The box under a scanner's turntable needs a floor that ties four posts together and stands on four rubber feet. Seen from the table's axis, the posts are 12 mm thick with M4 threads and stand on the floor at x = -55 and 79, y = ±48; the feet are 16 mm across and 5 mm high and stick on below at x = -71 and 95, y = ±48; and a cover leaves room for 190 × 125 mm, centred on x = 12. The floor carries 27 N and passes 0.55 N m of twist to the bench, a bearing housing 46 mm across hangs above the origin and should be reachable from below, and one floor a year is enough.

Under 27 N spread over four feet, stiffness is no issue, so 4 mm of 6061 sheet will do. Laser cutting gives the outline and the opening without tooling. The plate is 186 × 116 mm with 8 mm corners, which clears the cover all round.

A 130 × 70 mm window lets a hand or a key reach the bearing housing from below and saves about 100 g. It leaves strips 23 mm wide along the long sides, and the 16 mm feet fit on these.

The post holes are 4.5 mm, countersunk from below to 9 mm. The countersink takes 2.25 mm of the thickness, so a straight wall remains under each head. Each foot's centre is 16 mm from the nearest screw's, so the foot's 8 mm radius doesn't cover the head, and the posts can be unscrewed with the feet in place.

The model, in build123d:

```python
"""Floor plate."""

from build123d import *

CLEAR = {3: 3.4, 4: 4.5, 5: 5.5}  # clearance holes
SINK = {3: 6.8, 4: 9}  # ISO 10642 countersinks
BOX_X = 12
FRAME_L, FRAME_W, FRAME_R = 186, 116, 8
FLOOR_T = 4
FLOOR_WINDOW = (130, 70)
POST_X = 134
POST_Y = 96
POSTS = [(BOX_X + i * POST_X / 2, j * POST_Y / 2) for i in (-1, 1) for j in (-1, 1)]

with BuildPart() as plate:
    with BuildSketch():
        with Locations((BOX_X, 0)):
            RectangleRounded(FRAME_L, FRAME_W, FRAME_R)
            RectangleRounded(*FLOOR_WINDOW, FRAME_R, mode=Mode.SUBTRACT)
    extrude(amount=FLOOR_T)
    with Locations(*[Location((x, y, 0), (180, 0, 0)) for x, y in POSTS]):
        CounterSinkHole(CLEAR[4] / 2, SINK[4] / 2, counter_sink_angle=90)

result = plate.part
```
